Where the cable leaves an EV connector it is bent thousands of times, and rain runs down it. This part protects and seals that spot. Datum: the end face of the grip, x along the cable, mm.
- Cable: round, 17 across, on the axis. A clamp further in takes its pull.
- The grip ends in a tail tube, 37.6 outside and 32.6 inside, with its end at x 19.
- A collar snaps over the tail. Its inner shoulder faces the tail's end at x 21.8, has an opening 34.6 across, and ends at x 24. Two channels for the tail's barbs, opposite each other and open to the rear, cut through this shoulder, each 14.4 wide.
- No screws or glue; it is threaded on the cable before assembly.
- -10 to +45 C, sun, dirt.
- 4,000 a year.

It has to bend with the cable and seal on two faces, so it is an elastomer, TPE, moulded in one piece in a two-part mould with a core pin.

A flange 37.6 across is trapped between tail and collar. It is 3.4 thick where 2.8 are available, so snapping on the collar squeezes it by 0.6 wherever the shoulder backs it. At the two barb channels, about a quarter of the way round, nothing backs it and rain can reach the tail's end, so the flange alone is not a sure seal. It therefore has a plug on its front, 33.8 across and 5 long, with the bore kept at 27 through it: it presses into the tail's 32.6 bore by 0.6 a side and seals all round, without the shoulder's help. Its front edge narrows to 31.4, so that it finds its way into the bore.

From there a sleeve tapers to 28 across and stands 29 out of the collar. Its bore starts wide, 27, which makes it easy to thread on, and narrows to 15.8, then 15.4 at the tip. Over the last 10 mm it is smaller than the jacket and grips it all round: that is the second seal.

Three grooves round the outside, 3 wide and about 2.4 deep, soften the sleeve, so that the cable curves along it instead of kinking at the collar.

CAD program (build123d, mm):

```python
"""Bend relief."""

from build123d import *

CABLE_D = 17
COLLAR_L = 24
BOOT_L = 29
BOOT_R = 17.3
BOOT_TIP = 14
BOOT_RIBS = 3
TAIL_L = 19
TAIL_R = 18.8
FLANGE_T = 2.8
SLEEVE_SQUEEZE = 0.6
SHELL = 2.5  # the tail's wall
PLUG_R = TAIL_R - SHELL + SLEEVE_SQUEEZE  # seals in the tail's bore, also where the collar's channels leave the flange unbacked
PLUG_L = 5
PLUG_LEAD = 1.2
BOOT_START, BOOT_END = TAIL_L - SLEEVE_SQUEEZE, COLLAR_L + BOOT_L
BOOT_BORE = [(BOOT_START - PLUG_L, 13.5), (BOOT_START, 13.5), (BOOT_END - 7, CABLE_D / 2 - SLEEVE_SQUEEZE), (BOOT_END, CABLE_D / 2 - SLEEVE_SQUEEZE - 0.2)]

with BuildPart() as boot:
    with BuildSketch():
        Polygon(*BOOT_BORE, (BOOT_END, BOOT_TIP - 1.5), (BOOT_END - 1.5, BOOT_TIP), (COLLAR_L + 2, BOOT_R), (TAIL_L + FLANGE_T, BOOT_R),
                (TAIL_L + FLANGE_T, TAIL_R), (BOOT_START, TAIL_R), (BOOT_START, PLUG_R),
                (BOOT_START - PLUG_L + PLUG_LEAD, PLUG_R), (BOOT_START - PLUG_L, PLUG_R - PLUG_LEAD), align=None)
        with Locations([(COLLAR_L + 7 * k, BOOT_R + 2 - k) for k in range(1, BOOT_RIBS + 1)]):
            RectangleRounded(3, 8, 1, mode=Mode.SUBTRACT)
    revolve(axis=Axis.X)

result = boot.part
```
